A motor controller of under 1 kg rides on the side of a drone's round arm tube, and this piece is both its saddle and its floor. Measure from the tube's axis: x along the arm, y across, z toward the controller. The tube is 58 mm thick. The controller's open rim, 140 x 118 mm with 10 mm corners, lies at z 34, with M4 threads at x ±56, y ±47. A foam gasket lies under the rim, 2 mm thick when free and 1.4 mm when squeezed. It is a whole sheet that spans the open side, with tight holes for the screws' bosses and the cables. On the tube's far side a guard with a matching groove, its flat face at z -1.5, takes the screws' heads. Two 9 mm cables and two thin ones come out of the tube between x -55 and -30, within 14 mm of its middle. The arm shakes at 27 to 40 Hz in the rain. 8,000 are needed a year.

One moulding in PA6-GF30 gives the floor, the saddle and the screw posts, all drawn along z.

The floor is 2.4 mm thick and ends at z 32.6. Four bosses rise from it to z 34, hard against the rim's own bosses, so the screws cannot crush the foam below 1.4 mm.

Cross ribs 3 mm thick reach down to z 5 and are hollowed to the tube's 58 mm. They stop short of its widest point, so the saddle still leaves the mould. Two ribs along the edges join three of the four.

The 11 mm posts end at z -1, half a millimetre short of the guard. The M4 screws therefore pull guard and saddle onto the tube before the posts can touch, and grip keeps the controller from turning.

A 30 x 32 mm window, from x -59 to -29, lets the cables through. The gasket's sheet covers it and keeps the rain out round them.

The model, in FreeCAD:

```python
"""Controller back."""

import math
import FreeCAD as App
import Part
from FreeCAD import Vector

CLEAR = {3: 3.4, 4: 4.5, 5: 5.5, 6: 6.6, 8: 8.5}
TUBE_D = 58
ESC_L = 140
ESC_H = 118
ESC_BACK = 30.2
ESC_RIM = 34
FOAM_SEAL = (2, 1.4)
ESC_SCREWS = (56, 47)
GUARD_Z = 1.5
ESC_INLET = -46


def tan(degrees):
    return math.tan(math.radians(degrees))


def four(x, y):
    return [(x, y), (-x, y), (-x, -y), (x, -y)]


def rect(w, h, x, y, z):
    """A rectangular wire centred on (x, y), at height z."""
    points = [Vector(x + u, y + v, z) for u, v in four(w / 2, h / 2)]
    return Part.makePolygon(points + points[:1])


def plate(w, h, x, z0, z1, r):
    """An upright block with rounded corners, centred on (x, 0)."""
    box = Part.makeBox(w, h, z1 - z0, Vector(x - w / 2, -h / 2, z0))
    upright = [e for e in box.Edges if abs(e.tangentAt(e.FirstParameter).z) > 0.9]
    return box.makeFillet(r, upright)


def rib(w, h, x, y, z0, z1, draft):
    """A rectangle extruded from z0 to z1, narrowing by the draft."""
    by = 2 * abs(z1 - z0) * tan(draft)
    return Part.makeLoft([rect(w, h, x, y, z0), rect(w - by, h - by, x, y, z1)], True, True)


def rod(d, z0, z1, x, y, draft):
    """A round bar from z0 to z1, narrowing by the draft."""
    length = abs(z1 - z0)
    return Part.makeCone(d / 2, d / 2 - length * tan(draft), length, Vector(x, y, z0), Vector(0, 0, z1 - z0))


def cored(d, narrow, wide, x, y):
    """What a core pin leaves: a hole of d at its narrow end."""
    return rod(d, narrow, wide, x, y, -0.7)


ESC_FLOOR = ESC_RIM - FOAM_SEAL[1]

body = plate(ESC_L, ESC_H, 0, ESC_BACK, ESC_FLOOR, 10)
added = [rod(8.6, ESC_FLOOR, ESC_RIM, x, y, 2) for x, y in four(*ESC_SCREWS)]  # these set the gasket's squeeze
added += [rib(3, 2 * ESC_SCREWS[1], x, 0, ESC_BACK, 5, 0.6) for x in (-20, 20, ESC_SCREWS[0])]
added.append(rib(3, 76, 2 - ESC_L / 2, 0, ESC_BACK, 5, 0.6))
added += [rib(2 * ESC_SCREWS[0], 2.6, 0, s * ESC_SCREWS[1], ESC_BACK, 12, 0.6) for s in (-1, 1)]
added += [rod(11, ESC_BACK, 0.5 - GUARD_Z, x, y, 0.6) for x, y in four(*ESC_SCREWS)]
body = body.multiFuse(added).removeSplitter()

tube = Part.makeCylinder(TUBE_D / 2, 2 * ESC_L, Vector(0, 0, -ESC_L)).rotated(Vector(0, 0, 0), Vector(0, 1, 0), 90)
body = body.cut(tube)
for x, y in four(*ESC_SCREWS):
    body = body.cut(cored(CLEAR[4], -GUARD_Z, ESC_RIM, x, y))
body = body.cut(plate(30, 32, ESC_INLET + 2, ESC_BACK - 1, ESC_RIM, 8))  # the cables' way from the tube

result = body.removeSplitter()
Part.show(result)
```
